- Job: close the chest of a small wheeled toy dog from above and carry its head.
- Datum: centre of the seam plane; x left, y back, z up.
- Head: neck and collar stand on a seat centred at y -13.7, z 26.7, whose normal leans 25° forward. Two 2.3 mm screws come from inside, 11.5 mm before and behind the seat's centre; the leads need a 7 mm way. A child can twist the seat with about 0.3 N m before the head's drive slips. But 37° to each side the head meets a stop, and there the seat takes all that a child's hands give, taken as 2 N m.
- Leg journals: 22 mm, on the axis y 2, z 0, from x ±26 to ±42. An arm on each, at x ±22 to ±25, points back and swings 15° above and below level; the shells must stop it 0.4° beyond, to spare the cranks.
- Drive box: x 6.6 to 16.6, 11.4 mm high above the seam, axle at y 14.5. The 3 mm axle runs on to x -20.7 and needs a bearing at x -16. On it, from x -12.6 to -10.6, the waist link rides an eccentric, and must not slide off toward that bearing. The box's 20 mm motor lies at y -20.75, and the can ends at x -10, where a cap 0.5 mm smaller all round runs on to x -15; the motor must not creep out of its seat.
- Rump: ball of radius 26.5 centred at y 48, z -4, cut flat 24.5 above its centre, with a 9 mm pivot there.
- Lower shell: has screw tubes at x ±31.6, y -16 and 20.

The leaning neck settles the shape: the dome is cut off flat at 25°, so the collar is drawn onto a plane. Until the drive slips, the twist puts only 0.3 / 0.023 = 13 N on each of the two screws; against the head's stop it is 2 / 0.023 = 87 N. Even if the screws' grip gave way, that would press on the hole's edge with 87 / (2.3 × 1.5) = 25 MPa, and ABS yields at about 40.

I mould it in ABS with a 1.5 mm wall and a straight vertical pull. The screw holes therefore can't lean with the screws. They are drawn upright and slightly oblong, which passes a leaning screw without a slide.

Ribs hang from the roof. Two pairs complete the journals' bearings and leg stops; one bears the axle's free end, and two fins on it keep the waist link on its eccentric; one straddles the drive box; one stands 0.2 mm behind the motor's can and keeps it in its seat. The last two hold the drive when the shell goes on, so it needs no screws of its own.

Four bosses reach 0.8 mm past the seam into the lower shell and locate it. A tongue passes over the rump's ball with 0.6 mm of gap, or 0.2 at the flat, and takes the pivot in a 9.2 mm hole.

CAD program (CadQuery, mm):

```python
"""Chest upper."""

import math
import cadquery as cq

WALL = 1.5
THIN = 1.1  # ribs and tubes
RIB_DRAFT = 0.6
CORNER_R = 0.8
PLAY = 0.2  # between pieces that move on each other
SCREW_HOLE, PILOT, PILOT_DEPTH = 2.6, 1.8, 18  # for 2.3 thread-forming screws
BOSS_D = 4.5
SPIGOT = 0.8
SHOULDER, HIP = (2, 109), (91, 105)
WAIST_Y = 48
FRONT_SWING = 15
REAR_SWING = 20
HEAD_CENTRE = (0, -39.5, 191)
NECK_LEAN = 25
CHEST_UP = ((0, 32, -38, 38, 0, 2.7, 3.4), (10, 31, -37, 37.5, 0, 2.7, 3.2), (20, 28.5, -34, 35.5, 0, 2.5, 2.7), (28, 25, -27, 31.5, 2, 2.3, 2.3),
            (35, 19, -16, 25, 4, 2.1, 2), (40, 11, -4, 18, 7, 2, 2), (41.5, 4, 3, 11, 7, 2, 2))
SHOULDER_BOSS_R = 29
SHOULDER_BOSS_X = 38.5
BALL_R = 26.5
BALL_GAP = 0.6
BALL_FLAT = 24.5
TONGUE_R = 13
TONGUE_WALL = 2.2
BREASTPLATE, PLATE_UP = (-18, 18, -41, -20, 5), 13
COLLAR_SEAT = -61
MODULE = 0.5
PINION_TEETH = 9
WHEEL_TEETH = 38
STAGE = MODULE * (PINION_TEETH + WHEEL_TEETH) / 2
MOTOR_AT = 3 * STAGE
BOX_HALF = 11.4
BOX_BASE = 6.6
BOX_TOP = 16.6
AXLE_D = 3
MOTOR_D = 20.1
MOTOR_FLATS = 15.1
MOTOR_LONG = 25
MOTOR_CAP = 5
MOTOR_FRONT = 10
CRANK_OFFSET = 12.5
CRANK_OUT = 21.7
REAR_CRANK_R = round(CRANK_OFFSET * math.sin(math.radians(REAR_SWING)), 2)
CHANNEL_R, CHANNEL_END, STOP_MARGIN = 3.9, CRANK_OFFSET + REAR_CRANK_R + PLAY, 0.4  # a leg's stops lie so many degrees beyond its swing
JOURNAL_D = 22
JOURNAL_FLANGE = 26.1
JOURNAL_END = 42.5
LEAD_HOLE = 7
AXLE_RIB_X = -16.05
LINK_X = -12.6
PIVOT_D = 9
CHEST_SCREWS = [(x, SHOULDER[0] + y) for x in (-31.6, 31.6) for y in (-18, 18)]
NECK_SCREW_Y = 11.5


def slope(angle):
    return math.tan(math.radians(angle))


def post(at, d, tip, root, draft=RIB_DRAFT):
    """A round boss, or the pin that forms a hole, along z: d across at its tip and growing to its root."""
    plane = cq.Plane(origin=(*at, tip), xDir=(0.8, 0.6, 0), normal=(0, 0, 1 if root > tip else -1))
    length = abs(root - tip)
    return cq.Solid.makeCone(d / 2, d / 2 + length * slope(draft), length).moved(cq.Location(plane))


def rib(x0, x1, y0, y1, tip, root, draft=RIB_DRAFT):
    """A rib, or the blade that forms a pocket, along z: the rectangle is its tip, and it grows to its root."""
    (x0, x1), (y0, y1) = sorted((x0, x1)), sorted((y0, y1))
    a, b = [
        [cq.Vector(x0 - g, y0 - g, z), cq.Vector(x1 + g, y0 - g, z), cq.Vector(x1 + g, y1 + g, z), cq.Vector(x0 - g, y1 + g, z)]
        for g, z in ((0, tip), (abs(root - tip) * slope(draft), root))
    ]
    sides = [[a[k - 1], a[k], b[k], b[k - 1]] for k in range(4)]
    faces = [cq.Face.makeFromWires(cq.Wire.makePolygon(points, close=True)) for points in (a, b, *sides)]
    return cq.Solid.makeSolid(cq.Shell.makeShell(faces))


def faired(rows, count):
    """Rows at even steps, on curves that pass through the given ones and never overshoot them."""
    steps = [math.hypot(b[0] - a[0], max(abs(v - u) for u, v in zip(a[1:4], b[1:4]))) for a, b in zip(rows, rows[1:])]
    rates = [[(v - u) / h for u, v in zip(a, b)] for a, b, h in zip(rows, rows[1:], steps)]
    slopes = [rates[0], *([2 * p * q / (p + q) if p * q > 0 else 0 for p, q in zip(a, b)] for a, b in zip(rates, rates[1:])), rates[-1]]
    out = []
    for i in range(count):
        s, k = i * sum(steps) / (count - 1), 0
        while k < len(steps) - 1 and s > steps[k]:
            s, k = s - steps[k], k + 1
        t, h = s / steps[k], steps[k]
        out.append([(1 + 2 * t) * (1 - t) ** 2 * a + t * (1 - t) ** 2 * h * p + t * t * (3 - 2 * t) * b + t * t * (t - 1) * h * q for a, b, p, q in zip(rows[k], rows[k + 1], slopes[k], slopes[k + 1])])
    return out


def on_row(row, angle):
    """The point of a dome's section in that direction from its middle."""
    z, half, y0, y1, mid, n0, n1 = row
    c, s = math.cos(math.radians(angle)), math.sin(math.radians(angle))
    depth, n = (y1 - mid, n1) if s > 0 else (mid - y0, n0)
    full = (abs(c) ** n + abs(s) ** n) ** (-1 / n)
    return cq.Vector(half * c * full, mid + depth * s * full, z)


def dome(rows, inset=0.0, count=16, around=28):
    """A smooth solid lofted up z through rows (z, half width, y0, y1, y of the widest line, fullness at y0 and at y1: 2 is an ellipse); inset gives the room inside a wall."""
    grid = [[on_row(row, 90 + 360 * k / around) for k in range(around)] for row in faired(rows, count)]
    wires = []
    for i, ring in enumerate(grid):
        below, above = grid[max(i - 1, 0)], grid[min(i + 1, count - 1)]
        points = [p - (ring[(k + 1) % around] - ring[k - 1]).cross(above[k] - below[k]).normalized() * inset for k, p in enumerate(ring)]
        if i in (0, count - 1):
            points = [cq.Vector(p.x, p.y, ring[0].z - (inset if i else 0)) for p in points]
        wires.append(cq.Wire.assembleEdges([cq.Edge.makeSpline(points, periodic=True, parameters=list(range(around + 1)))]))
    return cq.Workplane(obj=cq.Solid.makeLoft(wires))


def along_x(y, z, d, x0, x1):
    plane = cq.Plane(origin=(min(x0, x1), y, z), xDir=(0, 0, -1), normal=(1, 0, 0))
    return cq.Workplane(plane).circle(d / 2).extrude(abs(x1 - x0)).val()


def notch(x0, x1, y0, y1, depth, draft=RIB_DRAFT):
    """A cut into a half shell from its seam."""
    return rib(x0, x1, y0, y1, depth, -3, draft)


NECK = cq.Plane(
    origin=(0, HEAD_CENTRE[1], HEAD_CENTRE[2] - SHOULDER[1]),
    xDir=(1, 0, 0),
    normal=(0, -math.sin(math.radians(NECK_LEAN)), math.cos(math.radians(NECK_LEAN))),
)


def leaning_hole(at, d, thick):
    """An upright oblong hole that passes a leaning screw through a wall so thick."""
    p, n = NECK.toWorldCoords((*at, COLLAR_SEAT - thick / 2)), NECK.zDir
    reach = max((thick * abs(n.y) - d * (1 - n.z)) / 2, 0.05)
    return cq.Workplane(origin=(p.x, p.y, p.z - 4)).slot2D(d + 2 * reach, d, 90).extrude(8, taper=RIB_DRAFT).val()


def barrel(radius, reach, edge, t):
    """The upper half of a boss that runs across the body, its end faces leaning in for draft."""
    r, x = radius - t, reach - t
    drum = (
        cq.Workplane("XZ")
        .moveTo(-x, 0)
        .lineTo(-x, -r)
        .lineTo(x, -r)
        .lineTo(x, 0)
        .close()
        .revolve(360, (0, 0, 0), (1, 0, 0))
    )
    if t < WALL:
        drum = drum.edges("%CIRCLE").fillet(edge - t)
    half = drum.intersect(rib(-x + 0.6, x - 0.6, -r - 2, r + 2, r + 1, 0, 1))
    if t >= WALL:
        # all edges but those in the seam
        half = half.edges().filter(lambda e: e.Center().z > 0.1).fillet(edge - t)
    return half.translate((0, SHOULDER[0], 0))


def breastplate(t):
    x0, x1, y0, y1, r = BREASTPLATE
    section = cq.Sketch().rect(x1 - x0 - 2 * t, y1 - y0 - 2 * t).vertices().fillet(r - t)
    return (
        cq.Workplane(origin=((x0 + x1) / 2, (y0 + y1) / 2, 0))
        .placeSketch(section)
        .extrude(PLATE_UP - t, taper=3)
        .faces(">Z")
        .edges()
        .fillet(2.5 - t)
    )


WAIST_RISE = HIP[1] - SHOULDER[1]


def waist_ball(radius, flat, rise=WAIST_RISE):
    """The part of the waist's ball above z = 0; its middle lies at rise."""

    def rim(height):
        return -math.sqrt(radius**2 - height**2)

    middle = (flat - rise) / 2
    return (
        cq.Workplane("YZ", origin=(0, WAIST_Y, 0))
        .moveTo(0, 0)
        .lineTo(rim(rise), 0)
        .threePointArc((rim(middle), middle + rise), (rim(flat), flat + rise))
        .lineTo(0, flat + rise)
        .close()
        .revolve(360, (0, 0, 0), (0, 1, 0))
    )


def chest_skin(t=0.0):
    """Half of the chest, from its seam outward, with the tongue that reaches over the waist."""
    shape = dome(CHEST_UP, t).add(barrel(SHOULDER_BOSS_R, SHOULDER_BOSS_X, 3, t)).add(breastplate(t))
    if t < WALL:
        reach = cq.Workplane(origin=(0, WAIST_Y - 7, 0)).slot2D(14 + 2 * TONGUE_R, 2 * TONGUE_R, 90).extrude(40, taper=1)
        shape = shape.add(waist_ball(BALL_R + BALL_GAP + TONGUE_WALL, BALL_FLAT + PLAY + TONGUE_WALL).intersect(reach))
    above_seat = cq.Workplane(NECK).workplane(offset=COLLAR_SEAT - t).rect(600, 600).extrude(300)
    shape = shape.combine().cut(above_seat)
    if t < WALL:
        return shape
    return shape.faces(cq.selectors.ParallelDirSelector(NECK.zDir)).edges().fillet(CORNER_R)


MOTOR_BACK = MOTOR_FRONT - MOTOR_LONG + MOTOR_CAP
SHOULDER_CRANK = (SHOULDER[0] + CRANK_OFFSET, SHOULDER[1])


def motor_can(y, grow=0.0):
    """The can of a 130 motor lying along x, its flats across y."""
    r, flat = MOTOR_D / 2 + grow, MOTOR_FLATS / 2 + grow
    h = math.sqrt(r**2 - flat**2)
    return (
        cq.Workplane("YZ", origin=(-20, y, 0))
        .moveTo(flat, -h)
        .lineTo(flat, h)
        .threePointArc((0, r), (-flat, h))
        .lineTo(-flat, -h)
        .threePointArc((0, -r), (flat, -h))
        .close()
        .extrude(20)
        .val()
    )


def journal_ribs(y, swing):
    """Bearings for both journals, and the stops that take the load off the cranks when the dog is pressed down."""
    stop = CHANNEL_END * math.sin(math.radians(swing + STOP_MARGIN)) + CHANNEL_R
    return [*(rib(s * (JOURNAL_FLANGE + 0.45), s * (JOURNAL_FLANGE + 0.45 + THIN), y - 13, y + 13, 0, 45) for s in (-1, 1)),
            *(rib(s * (CRANK_OUT + 0.5), s * (CRANK_OUT + 2.4), y + 11, y + 20, stop, 45) for s in (-1, 1))]


def journal_bore(y):
    return [along_x(y, 0, JOURNAL_D + 0.3, s * JOURNAL_FLANGE, s * JOURNAL_END) for s in (-1, 1)]


def gearbox_cradle(crank_y, behind=3):
    """Ribs that hold a gearbox lying on the seam, its motor ahead, and that bear the free end of its axle."""
    half = WALL / 2
    y, x = crank_y - MOTOR_AT, MOTOR_BACK - half - PLAY  # behind the can, which it keeps in its seat
    return [
        rib(BOX_BASE - 2.2, BOX_TOP + 2.2, crank_y + behind, crank_y + behind + THIN, BOX_HALF - 4, 50).cut(notch(BOX_BASE - 0.05, BOX_TOP + 0.05, crank_y, crank_y + 12, BOX_HALF + 0.05)),
        rib(AXLE_RIB_X - half, AXLE_RIB_X + half, crank_y - 4.5, crank_y + 4.5, 0, 50).cut(along_x(crank_y, 0, AXLE_D + PLAY, -20, 0)),
        rib(x - half, x + half, y - 9.5, y + 9.5, 0, 50).cut(motor_can(y, -0.42)),
    ]


def link_guides():
    """Two fins on the axle's rib keep the waist link on its eccentric."""
    return [rib(AXLE_RIB_X, LINK_X - 0.35, SHOULDER_CRANK[0] + s * 3.2, SHOULDER_CRANK[0] + s * 4.5, 0, 50) for s in (-1, 1)]


def pilot(at, tip=-SPIGOT, depth=PILOT_DEPTH):
    """PILOT across where the thread bites."""
    return post(at, PILOT - 2 * (depth - 3) * slope(RIB_DRAFT), tip + depth, tip - 1)


def pivot_hole():
    return cq.Solid.makeCylinder((PIVOT_D + PLAY) / 2, 40, cq.Vector(0, WAIST_Y, 0))


NECK_SCREWS = [(0, -NECK_SCREW_Y), (0, NECK_SCREW_Y)]


def neck_holes():
    return [leaning_hole(at, d + 0.1, WALL) for at, d in zip((*NECK_SCREWS, (0, 0)), (SCREW_HOLE, SCREW_HOLE, LEAD_HOLE))]


# The room inside the shell, with the ribs and bosses left standing in it
features = [
    *journal_ribs(SHOULDER[0], FRONT_SWING),
    *gearbox_cradle(SHOULDER_CRANK[0]),
    *link_guides(),
    *(post(at, BOSS_D, -SPIGOT, 60 - SPIGOT) for at in CHEST_SCREWS),
]
room = chest_skin(WALL).cut(cq.Workplane().newObject(features))

# The bosses reach past the seam
spigots = [post(at, BOSS_D, -SPIGOT, 0) for at in CHEST_SCREWS]

holes = [*journal_bore(SHOULDER[0]), pivot_hole(), *neck_holes(), *(pilot(at) for at in CHEST_SCREWS)]

chest = (
    chest_skin()
    .cut(room)
    .union(cq.Workplane().newObject(spigots))
    .cut(waist_ball(BALL_R + BALL_GAP, BALL_FLAT + PLAY))
    .cut(cq.Workplane().newObject(holes))
)

result = chest
```
